Where a 15 kV cable enters an elbow connector, its own earthed screen is cut back and the electric field crowds at the cut. This part carries earth potential on from the screen to the connector's shield, and seals the cable.

Heights are below the probe axis, on the cable's axis:
- Shield: a 50 mm rebate from 100 up to 88, then a 48 mm bore above it.
- Cable: 17.8 to 23.1 mm over its insulation; its screen ends at 164.
- Insulating rubber is injected later into the space above and bonds to this part.
- A drain wire of at least 2.1 mm² ties on here.
- It may be under water for weeks, with the cable at up to 90 °C.
- Nothing below 200.

We need 50,000 a year.

The part has to conduct, grip and stretch, which points to semiconducting EPDM, injection moulded. Two cores shape the inside: a cone drawn upwards and a bore drawn downwards, meeting where the flare begins.

The bore is 16.4 mm, so the thinnest cable stretches it by 9% and the thickest by 41%. A bell mouth of 23.4 mm lets the thickest one start. The bore runs up to 155, which is 9 mm beyond the cut screen. From there the rubber flares at 13° to 48 mm at height 88, flush with the shield's bore, so the field meets no step.

A spigot 50 mm across and 12 mm long fills the rebate for cementing. Two tabs 4 mm thick lie on the parting plane, each with a 4.5 mm hole for the drain wire. The part ends at 181.

The model, in FreeCAD:

```python
"""Cable entrance."""

import math

import FreeCAD as App
import Part
from FreeCAD import Vector

HEIGHT = 181
EDGE = 0.7
CUFF_R = 36
BORE_R, BELL_R, BELL_L = 8.2, 11.7, 5
STRESS_Z = -155  # the stress cone leaves the bore 9 beyond the cable's screen, which ends at -164
LEG_END_R = 24
RIDGE_Z = -100
RELIEF = 1
LAP_Z, LAP_R = -88, 25  # its spigot in the shield's leg
CONE_R, CONE_Z, ENTRY_R = 23.5, -163, 15.5
DISC_Z, DISC_R = -120, 7.5
TAB_X, TAB_Z, TAB_R, TAB_HOLE = 23, -138, 5.5, 4.5
TAB_T = 4
LUG_TOP = 10


def outline(*corners):
    """A closed figure in the XZ plane through corners: (x, z), or (x, z, fillet)."""
    points = [Vector(corner[0], 0, corner[1]) for corner in corners]
    bends = []
    for i, corner in enumerate(corners):
        point = points[i]
        if len(corner) == 2:
            bends.append([point])
            continue
        radius = corner[2]
        before = (points[i - 1] - point).normalize()
        after = (points[(i + 1) % len(points)] - point).normalize()
        inward = (before + after).normalize()
        half = before.getAngle(after) / 2
        reach = radius / math.tan(half)
        bends.append([
            point + before * reach,
            point + inward * (radius / math.sin(half) - radius),
            point + after * reach,
        ])
    edges = []
    for i, bend in enumerate(bends):
        edges.append(Part.LineSegment(bends[i - 1][-1], bend[0]).toShape())
        if len(bend) == 3:
            edges.append(Part.Arc(*bend).toShape())
    return Part.Face(Part.Wire(edges))


def spun(*corners):
    """A round body about the Z axis, from the corners (along, radius) of its half section."""
    section = outline(*[(radius, along, *rest) for along, radius, *rest in corners])
    return section.revolve(Vector(0, 0, 0), Vector(0, 0, 1), 360)


def slab(figure, thickness, holes, edge=EDGE):
    """A flat rubber feature astride the parting plane, with rounded rims."""
    body = figure.translated(Vector(0, -thickness / 2, 0)).extrude(Vector(0, thickness, 0))
    for x, z, radius in holes:
        body = body.cut(Part.makeCylinder(radius, thickness + 2, Vector(x, -thickness / 2 - 1, z), Vector(0, 1, 0)))
    body = body.Solids[0]
    rims = [e for e in body.Edges if abs(abs(e.CenterOfMass.y) - thickness / 2) < 1e-3]
    return body.makeFillet(edge, rims)


def raised(figure, skin):
    """A marking pad on the front of the jacket, whose face lies on skin."""
    pad = figure.extrude(Vector(0, -CUFF_R, 0)).common(skin).Solids[0]
    front = min(pad.Faces, key=lambda f: f.CenterOfMass.y)
    return pad.makeFillet(EDGE, front.OuterWire.Edges)


def entrance_body():
    """The outside of the cable entrance."""
    skin = spun((RIDGE_Z, 0), (RIDGE_Z, CONE_R + RELIEF), (CONE_Z, ENTRY_R + RELIEF), (CONE_Z, 0))
    disc = Part.Face(Part.Wire(Part.makeCircle(DISC_R, Vector(0, 0, DISC_Z), Vector(0, -1, 0))))
    tabs = outline(  # for the drain wire
        (TAB_X + 9, TAB_Z, TAB_R),
        (0, TAB_Z + 24, TAB_R),
        (-TAB_X - 9, TAB_Z, TAB_R),
        (0, TAB_Z - 24, TAB_R),
    )
    holes = [(x, TAB_Z, TAB_HOLE / 2) for x in (TAB_X, -TAB_X)]
    body = spun(
        (LAP_Z, 0),
        (LAP_Z, LAP_R),
        (RIDGE_Z, LAP_R),
        (RIDGE_Z, CONE_R, 1),
        (CONE_Z, ENTRY_R, 40),
        (-HEIGHT, ENTRY_R, 1.5),
        (-HEIGHT, 0),
    )
    return body.multiFuse([raised(disc, skin), slab(tabs, TAB_T, holes)]).removeSplitter()


def stress_cone():
    """The earthed rubber flares from the cable to the shield's bore without a step."""
    return spun((LAP_Z, 0), (LAP_Z, LEG_END_R), (STRESS_Z, BORE_R), (STRESS_Z, 0))


def cable_room():
    """The cutter for the cable bore, with a bell mouth; it runs on to the top of the cable's lug, far above this part."""
    return spun((LUG_TOP, 0), (LUG_TOP, BORE_R, 1), (BELL_L - HEIGHT, BORE_R, 4), (-HEIGHT, BELL_R), (-HEIGHT, 0))


entrance = entrance_body()
for room in (stress_cone(), cable_room()):
    entrance = entrance.cut(room)

result = entrance.removeSplitter()
Part.show(result)
```
